Inside a robot's wrist, this part joins the output cup of a strain-wave gear to the tilting body and carries one pivot bearing. Distances run outward from the wrist centre along the pitch axis.

The aluminium body has a 70 H7 bore, floor at 38, mouth at 50. In the floor are eight M6 threads on a 30 circle, and a 4 mm pin at radius 22.5 stands 3 out.

The cup is 62.5 across. Its foot lies at 45, with a 20 bore, a 40 clamping face and eight holes on the same 30 circle. The gear's fixed ring begins at 66. A 13 × 5 bearing for the gear's input shaft sits at 42.7 to 47.7.

The pivot bearing, 70 × 90 × 10, lies at 53 to 63, and its inner ring must be held from the outside. Peak torque is 178 N·m, in grease. 300 a year.

The cup has to run inside the pivot bearing, so the part is a thin pot: 70 outside to fit bore and bearing, 66 inside to clear the cup by 1.75. That leaves a 2 mm wall under the bearing, and steel is three times as stiff there as aluminium. It is turned from C45 bar and blackened.

A 74 mm collar, 1.2 thick, holds the inner ring and ends at 64.2, short of the fixed ring.

On the floor a 40 mm boss takes the cup's foot, and a 19.98 mm pilot centres it. The small bearing's seat is bored into that pilot, which saves length.

Eight 6.6 mm holes let one set of M6 screws clamp cup, hub and body. The torque needs 178 / 0.015 = 11.9 kN of friction; eight screws at 15 kN and 0.15 give 18. The pin's hole is blind, so grease stays in.

The part in build123d (millimetres):

```python
"""Pitch hub."""

import math
from dataclasses import dataclass
from types import SimpleNamespace as Sizes
from build123d import *

PITCH = {3: 0.5, 4: 0.7, 5: 0.8, 6: 1.0, 8: 1.25, 10: 1.5, 12: 1.75}
CLEAR = {3: 3.4, 4: 4.5, 5: 5.5, 6: 6.6, 8: 9.0, 10: 11.0, 12: 13.5}
CLOSE_FIT = 0.02  # a pilot that centres a spline of a strain wave gear is so much under its bore
BOND = 0.03    # play of a bearing's ring that finds its own place along the axis
END_PLAY = 0.2  # between such a ring and its shoulder
LEAD_IN = 0.5  # chamfer on bores, spigots and shaft ends
EDGE_BREAK = 0.3  # chamfer on the pilot's rim; the other cut edges that a hand meets get it in machining, and there it is not drawn
SEAL_ANGLE = 20  # of the lead-ins by which O-rings and shaft seals go on
SEAL_SLOPE = math.tan(math.radians(SEAL_ANGLE))
PX, PY, PZ = Vector(1, 0, 0), Vector(0, 1, 0), Vector(0, 0, 1)


def facing(origin, normal):
    """The plane through origin that looks along normal, with its x along the piece's x (or y, if it looks along x)."""
    return Plane(origin, x_dir=PY if abs(Vector(normal).X) > 0.5 else PX, z_dir=normal)


def polar(r, angle):
    return r * math.cos(math.radians(angle)), r * math.sin(math.radians(angle))


def circle_of(d, count, first=0.0):
    return [polar(d / 2, first + 360 * k / count) for k in range(count)]


@dataclass
class Holes:
    """Like holes that start on a plane and run against its normal. A tapped hole's d and depth are its thread's."""
    on: Plane
    at: list
    d: float
    depth: float
    kind: str = "plain"  # plain, tapped or reamed
    through: bool = False
    sink: tuple = ()     # counterbore: diameter, depth
    fine: float = 0.0    # a pitch that is not the usual one
    flat: bool = False   # a floor without the drill's point

    @property
    def pitch(self):
        return (self.fine or PITCH[self.d]) if self.kind == "tapped" else 0

    @property
    def drill(self):
        if self.kind == "tapped":
            return math.floor((self.d - self.pitch) * 10 + 0.6) / 10
        return self.d - 0.2 * (self.kind == "reamed")

    @property
    def drilled(self):
        """How deep the drill's full diameter goes."""
        extra = {"tapped": 2 * self.pitch, "reamed": 0.5, "plain": 0}[self.kind]
        return self.depth + (0 if self.through or self.flat else extra)

    def seats(self, lift=0.0):
        """Where the heads of the screws bear."""
        return [self.on.location * Pos(x, y, lift - (self.sink[1] if self.sink else 0)) for x, y in self.at]

    def threads(self):
        ends = [[list(self.on.from_local_coords((x, y, z))) for z in (0, -self.depth)] for x, y in self.at]
        return [{"male": False, "d": self.d, "pitch": self.pitch, "from": a, "to": b} for a, b in ends]


MAIN_DOWEL = (10, 24)
LINK_DOWEL = (4, 10)  # clocks each bolted joint from J4 to the flange
DOWEL_AT = {1: (-58, 0), 4: (27, 0), 5: (22.5, 0), 6: (21, 0), "dome": (62, 0), "fork": (46, 0)}
DOWEL_SUNK = 2  # those of J5 and J6 sit so much deeper, so that their holes in the hubs' thin floors stay blind


def dowel_hole(on, joint, deeper=0):
    d, length = MAIN_DOWEL if joint == 1 else LINK_DOWEL
    return Holes(on, [DOWEL_AT[joint]], d, length / 2 + 0.5 + deeper, "reamed")


def passing(on, at, size, depth, sink=()):
    """Clearance holes for screws of that size."""
    return Holes(on, at, CLEAR[size], depth, "plain", True, sink)


@dataclass
class Seat:
    """A stepped bore about a plane's normal: (diameter, depth below the plane) for each step, widest first."""
    on: Plane
    steps: list
    cone: float = 0.0  # length of the first step's lead-in, where a seal enters


WAVE_SET = {5: Sizes(ring=(85, 24, 34), spigot=67, cup=(62.5, 32), wall=0.6, boss=40, pilot=20, cam=(21.5, 30.5), room=66, ratio=80, grams=490),
            6: Sizes(ring=(70, 21.5, 29), spigot=54, cup=(50, 28), wall=0.5, boss=32, pilot=16, cam=(19.5, 27.5), room=53, ratio=50, grams=320)}
WAVE = Sizes(boss=3, spigot=3, pilot=2.7, relief=1.5, neck=7.5)  # in both: three heights, the room under the cup's floor, and the shaft inside the cup
OUTPUT_BOLTS = {1: circle_of(116, 8, 22.5), 4: circle_of(38, 8, 22.5), 5: circle_of(30, 8, 22.5), 6: circle_of(24, 8, 22.5)}
OUTPUT_BOLT = {1: 12, 4: 6, 5: 6, 6: 5}
BEARING_6814 = (70, 90, 10)
BEARING_686 = (6, 13, 5)
J5_FACE, J6_FACE = 45, 63  # where the flexsplines lie on their hubs
PITCH_HUB = Sizes(foot=38, bearing=53, collar=(74, 1.2))


def disc(d, z0, z1, on=Plane.XY, at=((0, 0),), mode=Mode.ADD, taper=0.0):
    with BuildSketch(on.offset(z0)) as outline:
        with Locations(*at):
            Circle(d / 2)
    extrude(outline.sketch, z1 - z0, taper=taper, mode=mode)


def polygon(points):
    """The face within these corners, looking up."""
    area = sum(a[0] * b[1] - b[0] * a[1] for a, b in zip(points, [*points[1:], points[0]]))
    return Face(Wire.make_polygon([Vector(*p) for p in (points if area > 0 else points[::-1])]))


def turned(profile, on=Plane.XY, mode=Mode.ADD):
    """Revolves a closed list of (radius, z) about the plane's normal."""
    section = Plane(on.origin, x_dir=on.x_dir, z_dir=-on.y_dir).location * polygon(profile)
    revolve(section, Axis(on.origin, on.z_dir), mode=mode)


def eased(profile, size=LEAD_IN):
    """The profile, counter-clockwise, with a chamfer on each square outside corner."""
    out = []
    for a, b, c in zip([profile[-1], *profile], profile, [*profile[1:], profile[0]]):
        into, away = Vector(*b) - Vector(*a), Vector(*c) - Vector(*b)
        if b[0] > 0 and into.normalized().cross(away.normalized()).Z > 0.99:
            cut = min(size, into.length / 3, away.length / 3)
            out += [tuple(Vector(*b) + way.normalized() * step)[:2] for way, step in ((into, -cut), (away, cut))]
        else:
            out.append(b)
    return out


def stepped(outside, inside=()):
    """The section of a turned piece. outside, inside: z, diameter, z, diameter, ... z, rising."""
    def run(steps):
        return [(d / 2, z) for k in range(1, len(steps), 2) for d, z in ((steps[k], steps[k - 1]), (steps[k], steps[k + 1]))]
    return run(outside) + run(inside or (outside[0], 0, outside[-1]))[::-1]


def drill(*patterns):
    for h in patterns:
        r, top = h.drill / 2, 1 if h.through else 0.2
        side = [(h.d / 2, top), (h.d / 2, -h.depth - 0.5 * h.through)]
        if h.sink:
            side[:1] = [(h.sink[0] / 2, top), (h.sink[0] / 2, -h.sink[1]), (h.d / 2, -h.sink[1])]
        if not h.through:
            side += [(r, -h.depth)] * (r < h.d / 2) + [(r, -h.drilled)] * (h.drilled > h.depth)
        point = 0 if h.through or h.flat else r / math.tan(math.radians(70))
        cutter = Solid.revolve(Plane.XZ.location * polygon([(0, top), *side, (0, side[-1][1] - point)]), 360, Axis.Z)
        add([h.on.location * Pos(x, y) * cutter for x, y in h.at], mode=Mode.SUBTRACT)


def bore(*seats):
    """Cuts stepped bores, with a lead-in at the mouth of each step."""
    for seat in seats:
        side, top = [], 0
        for d, depth in seat.steps:
            wide, long = (seat.cone * SEAL_SLOPE, seat.cone) if seat.cone and not top else (LEAD_IN, LEAD_IN)
            side += [(d / 2 + wide, -top), (d / 2, -top - long), (d / 2, -depth)]
            top = depth
        turned([(0, 0.3), (side[0][0], 0.3), *side, (0, -top)], seat.on, Mode.SUBTRACT)


CUP_FACE = {5: facing((0, 0, J5_FACE), PZ), 6: facing((0, 0, J6_FACE), -PZ)}
TIP_SEAT = {n: Seat(on.offset(WAVE.pilot), [(BEARING_686[1] + BOND, BEARING_686[2] + END_PLAY)]) for n, on in CUP_FACE.items()}
TIP_ROOM = {n: Holes(seat.on, [(0, 0)], 10, BEARING_686[2] + 1, flat=True) for n, seat in TIP_SEAT.items()}  # clears the inner ring


def cup_seat(n):
    """Boss and pilot for a flexspline, and in them the seat of the bearing on its wave generator's tip."""
    disc(WAVE_SET[n].boss, -WAVE.relief, 0, CUP_FACE[n])
    turned(eased(stepped((-WAVE.relief, WAVE_SET[n].pilot - CLOSE_FIT, WAVE.pilot)), EDGE_BREAK), CUP_FACE[n])
    bore(TIP_SEAT[n])
    drill(TIP_ROOM[n])


PITCH_COLLAR = PITCH_HUB.bearing + BEARING_6814[2]
PITCH_HUB_TOP = PITCH_COLLAR + PITCH_HUB.collar[1]
PITCH_HUB_SECTION = eased(stepped((PITCH_HUB.foot, BEARING_6814[0] - BOND, PITCH_COLLAR, PITCH_HUB.collar[0], PITCH_HUB_TOP),
                                  (PITCH_HUB.foot, 0, J5_FACE - WAVE.relief, WAVE_SET[5].room, PITCH_HUB_TOP)))
PITCH_HUB_HOLES = passing(facing((0, 0, PITCH_HUB.foot), -PZ), OUTPUT_BOLTS[5], OUTPUT_BOLT[5], J5_FACE - PITCH_HUB.foot)
PITCH_HUB_DOWEL = dowel_hole(PITCH_HUB_HOLES.on, 5, -DOWEL_SUNK)

with BuildPart() as part:
    turned(PITCH_HUB_SECTION)
    cup_seat(5)
    drill(PITCH_HUB_HOLES, PITCH_HUB_DOWEL)

result = part.part
```
